One half of a hand-tightened clamp that wedges two vacuum flanges together. Datum: the pipe axis, x across the pipe towards the bolt, z away from the mid-plane between the halves.

- Flanges: 55 mm outside, backs at 15°, 9.9 mm over both rims (9.7 on thin pairs, 10.1 on thick ones), 11 before the seal is squeezed. Tube up to 44.5 mm.
- Link, 3 mm thick and 11.2 wide, turning on a pin at x −39, z 7. It ties this half to a pin at z −7 and pulls with 1.88 kN.
- Bolt eye, 6.2 mm thick and 11.5 across, on a pin at x 44, z 8. It pulls with 1.67 kN towards the opposing half and swings outwards.
- Both pins lie along the pipe: 4.95 mm, 18.6 long, knurled to 5.1 under a 5.5 mm countersunk head.
- At most 21 mm along the pipe, and 50 g.
- Room air, bakes at 150 °C.
- 50,000 a year.

The 50 g limit asks for aluminium, and 50,000 curved grooves a year ask for a die, so this is an A380 die casting. It draws through the open side of the arc, with 1° of draft on the sides and 2° in the slots.

The groove has 15° flanks, 9.8 mm apart at diameter 55. They are true over 110° of arc, turned 15° towards the bolt, then widen so that the 11 mm stack can enter. The root at radius 29.5 clears the rims by 2 mm. The fork's face stays 1 mm short of the mid-plane, as take-up for thin pairs.

The ring is 18 mm wide with a 5.5 mm back. At full pull it bends most where the seat ends on the link's side, 40° from the crown: 1.88 kN at 19 mm is 36 N·m. The back sees about 160 MPa there, level with the yield. The lips' edge sees about 220, well above the 160 MPa yield, so it beds in at the first full tightening. The section as a whole gives way only at about 48 N·m.

The link's slot is 3.3 mm wide at the pin, and a web behind it ties the cheeks together. The bolt's slot is 7.0 mm wide at its pin. Both pin holes are drilled 5.0 mm and countersunk from the same side.

The model, in CadQuery:

```python
"""Lower half."""

from math import cos, hypot, radians, sin, sqrt, tan
import cadquery as cq

RIM_D = 55
GROOVE_W = 9.8  # at the flanges' rim
FLANK_ANGLE = 15
ROOT_R = 29.5
BORE_R = 24.2
SEAT_ANGLE = 110  # the flanks are true cones over this much of each arc
LEAD_IN_R, LEAD_IN_ANGLE = 50, 40  # then follow a wider arc, which opens the ends for an unsqueezed O-ring; their crease is blended
SEAT_TURN = 15  # the seat lies toward the fork, so that the rims back the ring next to the bolt
ROOT_CORNER_R, LIP_EDGE_R = 1.2, 0.8
RING_R = 35
WIDTH = 18
SIDE_DRAFT, DRAFT = 1, 2  # of the sides; of slots and fork tips
EDGE_R = 1
CORNER_R = 2
GAP = 2  # between the forks when the groove is round: the take-up for thin rims
LIP_END_Z = 6
CUT_BACK_X = 32
HINGE_X, HINGE_Z = -39, 7
EAR_R = 5.5
NECK_R = 9
FORK_X, FORK_Z = 51, 14
BOLT_X, BOLT_Z = 44, 8
BOLT_SLOT_W, BOLT_SLOT_X = 6.6, 36.5
SLOT_CORNER_R, SLOT_EDGE_R = 2, 0.8
LINK_SLOT_W = 3.3  # at the rivet, where the die parts
LINK_SLOT_X = -32.5  # end of the slot in the back of the neck
WEB_Z = 5  # the slot runs on under a web, into a notch in the groove's floor
NOTCH_X, NOTCH_Z, NOTCH_W = -29, 11, 4
RIVET_HOLE = 5
HEAD_D = 5.5
LEAN = tan(radians(DRAFT))
CHEEK_Y = WIDTH / 2 - HINGE_Z * tan(radians(SIDE_DRAFT))


def on_circle(radius, z, side=1):
    return side * sqrt(radius**2 - z**2), z


def flank(radius):
    """A point of the groove's flank: its radius, and how far it lies from the middle plane."""
    return radius, GROOVE_W / 2 + (RIM_D / 2 - radius) * tan(radians(FLANK_ANGLE))


def corners(body, *points):
    return body.newObject(
        [body.edges(cq.NearestToPointSelector((x, 0, z))).val() for x, z in points]
    )


def half_outline():
    """A half as seen along the pipe, wider than the casting."""
    ear_top, ear_foot = (HINGE_X, HINGE_Z + EAR_R), (HINGE_X, HINGE_Z - EAR_R)
    neck = on_circle(RING_R, ear_top[1], -1)
    fork = [on_circle(BORE_R, LIP_END_Z), (CUT_BACK_X, GAP / 2), (FORK_X, GAP / 2),
            (FORK_X - FORK_Z * LEAN, FORK_Z), on_circle(RING_R, FORK_Z)]
    heel = [(-CUT_BACK_X, ear_foot[1]), on_circle(BORE_R, LIP_END_Z, -1)]
    outline = (
        cq.Workplane("XZ")
        .workplane(offset=-WIDTH)
        .moveTo(*fork[0])
        .lineTo(*fork[1])
        .lineTo(*fork[2])
        .lineTo(*fork[3])
        .lineTo(*fork[4])
        .threePointArc((0, RING_R), neck)
        .lineTo(*ear_top)
        .threePointArc((HINGE_X - EAR_R, HINGE_Z), ear_foot)
        .lineTo(*heel[0])
        .lineTo(*heel[1])
        .threePointArc((0, BORE_R), fork[0])
        .close()
        .extrude(2 * WIDTH)
    )
    outline = corners(outline, *fork, *heel).fillet(CORNER_R)
    return corners(outline, neck).fillet(NECK_R)


def groove_room():
    """The room for the flanges' rims: the seat, and a lead-in at each end of it."""
    rise = radians(90 - SEAT_ANGLE / 2)
    seat_end = cq.Plane(
        origin=(0, 0, 0), xDir=(cos(rise), 0, sin(rise)), normal=(-sin(rise), 0, cos(rise))
    )
    (outer, outer_y), (inner, inner_y) = flank(RING_R), flank(BORE_R / 2)
    vee = [(inner, -inner_y), (outer, -outer_y), (outer, outer_y), (inner, inner_y)]
    lead_in_x = RIM_D / 2 - LEAD_IN_R

    lead_ins = (
        cq.Workplane(seat_end)
        .polyline(vee)
        .close()
        .revolve(LEAD_IN_ANGLE, (lead_in_x, 0), (lead_in_x, 1))
        .mirror("YZ", union=True)
    )
    seat = cq.Workplane(seat_end).polyline(vee).close().revolve(SEAT_ANGLE, (0, 0), (0, -1))
    root = (
        cq.Workplane(cq.Plane(origin=(0, -WIDTH, 0), xDir=(0, 0, -1), normal=(0, 1, 0)))
        .circle(ROOT_R)
        .extrude(2 * WIDTH)
    )
    return (
        lead_ins.union(seat)
        .intersect(root)
        .faces(cq.selectors.AreaNthSelector(-1))
        .edges("not |Y")
        .fillet(ROOT_CORNER_R)
        .rotate((0, 0, 0), (0, 1, 0), SEAT_TURN)
    )


def rounded_slot(x, length, width, corner_r, height):
    """A slot that starts at x and narrows upward from z = 0, where it has the given size."""
    sketch = cq.Sketch().rect(length, width).vertices().fillet(corner_r)
    return (
        cq.Workplane("XY", origin=(x + length / 2, 0, 0))
        .placeSketch(sketch)
        .extrude(height, taper=DRAFT)
    )


def on_groove_mouth(edge):
    """Whether an edge bounds the groove where it opens into the bore and the ends of the arc."""
    middle, box = edge.positionAt(0.5), edge.BoundingBox()
    radius = hypot(middle.x, middle.z)
    return (
        max(-box.ymin, box.ymax) < 7
        and radius < ROOT_R + 0.5
        and (radius < BORE_R + 0.4 or middle.z < 5)
    )


def make_casting():
    """The die casting of which both halves are made."""
    # the sides lean in toward the crown
    crown_y = WIDTH / 2 - 2 * RING_R * tan(radians(SIDE_DRAFT))
    sides = (
        cq.Workplane("YZ")
        .workplane(offset=-2 * FORK_X)
        .polyline([(-WIDTH / 2, 0), (WIDTH / 2, 0), (crown_y, 2 * RING_R), (-crown_y, 2 * RING_R)])
        .close()
        .extrude(4 * FORK_X)
    )
    half = half_outline().intersect(sides).faces("<Y or >Y").edges().fillet(EDGE_R)

    # Slot for the bolt
    half = half.cut(
        rounded_slot(BOLT_SLOT_X, FORK_X, BOLT_SLOT_W + 2 * FORK_Z * LEAN, SLOT_CORNER_R, FORK_Z + 1)
    )
    around_slot = cq.selectors.BoxSelector((BOLT_SLOT_X - 0.5, -4, 0), (FORK_X + 1, 4, FORK_Z + 1))
    slot_corners = cq.selectors.BoxSelector((BOLT_SLOT_X - 0.5, -4, 3), (BOLT_SLOT_X + 3.5, 4, 12))
    half = half.edges(around_slot - slot_corners).fillet(SLOT_EDGE_R)

    # Groove
    half = half.cut(groove_room())
    half = half.edges().filter(on_groove_mouth).fillet(LIP_EDGE_R)

    # Slot for the link, narrowest at the rivet; the web behind it ties the ear's cheeks together
    flare = 2 * EAR_R * LEAN
    link_slot = (
        cq.Workplane("XY", origin=(LINK_SLOT_X - 1.5 * EAR_R, 0, HINGE_Z - 2 * EAR_R))
        .rect(3 * EAR_R + 2 * flare, LINK_SLOT_W + 2 * flare)
        .extrude(2 * EAR_R, taper=DRAFT)
    )
    half = half.cut(link_slot).cut(link_slot.mirror("XY", (0, 0, HINGE_Z)))
    for x, z in ((HINGE_X + EAR_R, WEB_Z), (NOTCH_X, NOTCH_Z)):
        half = half.cut(
            rounded_slot(x - z * LEAN, 2 * (EAR_R + z * LEAN), NOTCH_W, SLOT_EDGE_R + z * LEAN, z)
        )
    return half


LOWER_HOLES = [(HINGE_X, HINGE_Z), (BOLT_X, BOLT_Z)]

# Countersunk rivet hole, along y
rivet_hole = (
    cq.Workplane("XY")
    .polyline([
        (0, WIDTH),
        (HEAD_D / 2, WIDTH),
        (HEAD_D / 2, CHEEK_Y),
        (RIVET_HOLE / 2, CHEEK_Y - (HEAD_D - RIVET_HOLE) / 2),
        (RIVET_HOLE / 2, -WIDTH),
        (0, -WIDTH),
    ])
    .close()
    .revolve(360, (0, 0), (0, 1))
)

half = make_casting()
for x, z in LOWER_HOLES:
    half = half.cut(rivet_hole.translate((x, 0, z)))

result = half
```
